Seal a plastic power socket to the flat top of an aluminium motor housing, to IP67 and at up to about 105 °C.

The socket's underside has a groove 1.05 mm wide and 1.1 deep, which the housing closes as a flat lid. The groove circles an 18.5 x 6.5 window and two screw holes. With the window's centre as datum, its inner wall runs 1.9 mm outside a hexagon with corners at (-5, 7), (-7.35, 2.15), (-7.35, -2.15), (5, -7), (7.35, -2.15) and (7.35, 2.15). Only two M2 screws, at (-5, 7) and (5, -7), pull the socket down, so the closing force must stay low. Their holes lie inside the ring, so each screw seals its own with a captive O-ring under its head.

Two M2 screws cannot flatten a wide seal, so the section is narrow: 0.8 mm wide and 1.35 high. The lid presses it to 1.1, a squeeze of 19 %.

Rubber keeps its volume, so the groove needs spare room. With its edges rounded to 0.36 the section fills 0.97 of the groove's 1.16 mm², or 84 %. The round edges also make first contact a narrow line, which seals at low force.

The ring follows the middle of the groove, 0.125 clear of each wall, so it drops in without stretching and in only the right shape. An O-ring laid into this path would have to be bent at every corner; a moulded ring already has them. It is pressed in a two-plate mould from a peroxide-cured nitrile that is good for 120 °C.

The model, in OpenSCAD:

```openscad
// Power gasket.

$fn = 96;
eps = 0.01;

window = [18.5, 6.5];  // length, width
power_screw_at = [-5, 7];
socket_screw_hole = 2.2;
power_seal = [0.8, 1.35];  // width and height
power_groove = [1.05, 1.1];
screw_land = 0.8;

spare = (power_groove[0] - power_seal[0]) / 2;

r = socket_screw_hole / 2 + screw_land;
a = window[0] / 2 - r;
b = window[1] / 2 - r + screw_land;

// Centres of the band's bends, counterclockwise
corners = [
    power_screw_at, [-a, b], [-a, -b],
    -power_screw_at, [a, -b], [a, b]
];

function heading(p, q) = atan2(q[1] - p[1], q[0] - p[0]);

// Section of the band, at its distance from the bend's centre
module seal_section(inner, width, height) {
    fillet = 0.45 * width;
    translate([r + inner, 0])
        offset(r = fillet) offset(delta = -fillet)
            square([width, height]);
}

// A band round the window and both screws of the power socket, from inner beyond their land
module socket_gasket(inner, width, height) {
    n = len(corners);
    for (i = [0 : n - 1]) {
        p = corners[i];
        next = corners[(i + 1) % n];
        from = heading(corners[(i + n - 1) % n], p);
        to = heading(p, next);
        length = norm(next - p);

        // Bend
        translate(p) rotate(from - 90)
            rotate_extrude(angle = (to - from + 360) % 360)
                seal_section(inner, width, height);

        // Straight run to the next bend
        translate(p) rotate(to - 90)
            translate([0, length + eps, 0]) rotate([90, 0, 0])
                linear_extrude(length + 2 * eps)
                    seal_section(inner, width, height);
    }
}

socket_gasket(spare, power_seal[0], power_seal[1]);
```
